This arm joins the back of a worn load frame to a leg link, and lets the leg swing sideways. The same piece serves both sides: 400 a year, used in rain and dust.

Datum: the pivot axis (fore-aft) at the axle's front shoulder.

- Axle: 18 mm, with 32.1 mm between shoulders. Two bushes 18 × 20 × 12, with 26 × 1 mm flanges, are pressed in.
- Link channel: 13.1 × 20.1 mm, corners R4, 46 mm deep. Its mouth is centred 48 mm out and 2.8 mm behind the datum; it runs outward, 15° forward.
- The link slides out 15 mm in 7.5 mm steps. Its 3.3 mm tooth enters from behind, parallel to the pivot, 24 mm inside the mouth. A 2.5 mm pin, 27 mm inside and 6.7 mm ahead of the channel's middle, must limit the slide.
- Opposite the arm, a pocket of 27.8 mm radius has flat stops 5 mm off the axis; they end the swing at 10° in and 30° out, against 110 N·m.
- At the mouth: 95 N·m twist, 60 N·m bending.

Twist governs. The channel fixes the blade at 13 × 20 mm, where the shear is 95,000 / (0.23 × 13² × 20) = 122 MPa and the bending 107 MPa, together about 240 MPa. 7075-T6 yields near 500, so I mill the arm from it and anodise it.

The eye is 30 mm long with its rear boss, which leaves 0.1 mm of play between the shoulders after the bush flanges. It is 30 mm across round a 20 mm bore; the boss is 25 mm.

A 10 mm wide tail reaches 27 mm past the axis, opposite the blade, and meets the stops about 19.5 mm out. 110 N·m puts about 5.6 kN on it.

The blade cranks 15° forward. Three notches, 3.6 mm wide and 2.8 mm deep, are cut square to the eye, so they are undercut in the blade and a pull doesn't lift the tooth. Even with the link fully out they stay 7 mm inside its mouth, where the full section carries the load. A 1.15 mm relief in front gives the limit pin its travel. The arm is alike above and below, so it fits either side.

CAD program (CadQuery, mm):

```python
"""Hip arm. X points forward and Z out along the eye. The origin is on the pivot axis, in the middle of the 13 mm thickness: 7.5 mm behind the axle's front shoulder."""

import cadquery as cq

ARM_T, ARM_H, ARM_EDGE_R, ARM_EYE_R, EYE_EDGE_R, ARM_BOSS = 13, 20, 4, 15, 2, (25, 17)
CRANK_S, CRANK_R, CRANK_ANGLE = 25, 40, 15
LINK_GAP = 13
LINK_CHANNEL = 46
WIDTH_STEP, WIDTH_STEPS = 7.5, 2
ARM_TAIL = (22, 10)
TAIL_ROOT_R = 4.3
CATCH_TOOTH_S = 24
CATCH_NOTCH = (3.6, 2.8, 1)  # width, depth, root radius; every notch stays 7 or more inside the link
WIDTH_STOP = (6.7, 27)
ARM_BUSH = (18, 20, 12, 26)  # bore, outer, length, flange
END_PLAY = 0.1
LEAD = 0.4
STEM_LEAD = 0.5


def point(place, x=0, y=0, z=0):
    return (place * cq.Location((x, y, z))).toTuple()[0]


CRANK = cq.Location((CRANK_R, 0, CRANK_S), (0, CRANK_ANGLE, 0)) * cq.Location((-CRANK_R, 0, 0))
ARM_LINK = CRANK * cq.Location((0, 0, LINK_GAP))

ARM_FACE = cq.Plane(origin=(0, 0, 0), xDir=(0, 0, 1), normal=(1, 0, 0))
ARM_REAR, ARM_BLADE = -ARM_T / 2 - ARM_BOSS[1], LINK_GAP + LINK_CHANNEL - END_PLAY
ARM_NOTCHES = [point(ARM_LINK, -ARM_T / 2, 0, CATCH_TOOTH_S + k * WIDTH_STEP) for k in range(WIDTH_STEPS + 1)]
ARM_RELIEF = (WIDTH_STOP[1] - 1.35, WIDTH_STOP[1] + WIDTH_STEPS * WIDTH_STEP + 1.3, 1.15)  # from, to, depth


def arm_eye():
    """The hip arm's tail and eye, as far as the crank."""
    return (
        cq.Workplane(ARM_FACE)
        .workplane(offset=-ARM_T / 2)
        .circle(ARM_EYE_R)
        .extrude(ARM_T)
        .moveTo(CRANK_S / 2, 0)
        .rect(CRANK_S, ARM_H)
        .extrude(ARM_T)
        .moveTo(-ARM_TAIL[0] / 2, 0)
        .slot2D(ARM_TAIL[0] + ARM_TAIL[1], ARM_TAIL[1])
        .extrude(ARM_T)
        .edges("|X")
        .filter(lambda e: -ARM_EYE_R < e.Center().z < 0)
        .fillet(TAIL_ROOT_R)
        .edges("|X")
        .filter(lambda e: 0 < e.Center().z < ARM_EYE_R)
        .fillet(25)
        .faces("|X")
        .edges()
        .filter(lambda e: e.Center().z < CRANK_S - 0.1)
        .fillet(EYE_EDGE_R)
    )


def section(radius):
    return cq.Sketch().rect(ARM_T, ARM_H).vertices().fillet(radius)


def arm_blank():
    crank = (
        cq.Workplane("XY", origin=(0, 0, CRANK_S))
        .placeSketch(section(EYE_EDGE_R))
        .revolve(CRANK_ANGLE, (CRANK_R, 0, 0), (CRANK_R, 1, 0))
    )
    neck = (
        cq.Workplane(cq.Plane(CRANK))
        .placeSketch(section(EYE_EDGE_R), section(ARM_EDGE_R).moved(cq.Location((0, 0, LINK_GAP))))
        .loft(ruled=True)
    )
    blade = (
        cq.Workplane(cq.Plane(ARM_LINK))
        .placeSketch(section(ARM_EDGE_R))
        .extrude(ARM_BLADE - LINK_GAP)
        .faces(">Z")
        .edges()
        .chamfer(STEM_LEAD)
    )
    boss = cq.Workplane(ARM_FACE).workplane(offset=ARM_REAR).circle(ARM_BOSS[0] / 2).extrude(ARM_BOSS[1])
    return arm_eye().union(crank).union(neck).union(blade).union(boss)


wide, deep, root = CATCH_NOTCH

# square to the eye, and so undercut in the cranked blade
notches = (
    cq.Workplane("XZ")
    .placeSketch(
        cq.Sketch()
        .push([(p[0], p[2]) for p in ARM_NOTCHES])
        .rect(2 * deep, wide)
        .reset()
        .vertices()
        .fillet(root)
    )
    .extrude(ARM_H, both=True)
)
relief = cq.Workplane(
    cq.Plane(ARM_LINK * cq.Location((ARM_T / 2, 0, sum(ARM_RELIEF[:2]) / 2)))
).box(2 * ARM_RELIEF[2], 2 * ARM_H, ARM_RELIEF[1] - ARM_RELIEF[0])

arm = (
    arm_blank()
    .faces("<X")
    .workplane(centerOption="CenterOfMass")
    .hole(ARM_BUSH[1])
    .edges("%CIRCLE")
    .filter(lambda e: abs(e.radius() - ARM_BUSH[1] / 2) < 1e-4)
    .chamfer(LEAD)
    .cut(notches)
    .cut(relief)
)

result = arm
```
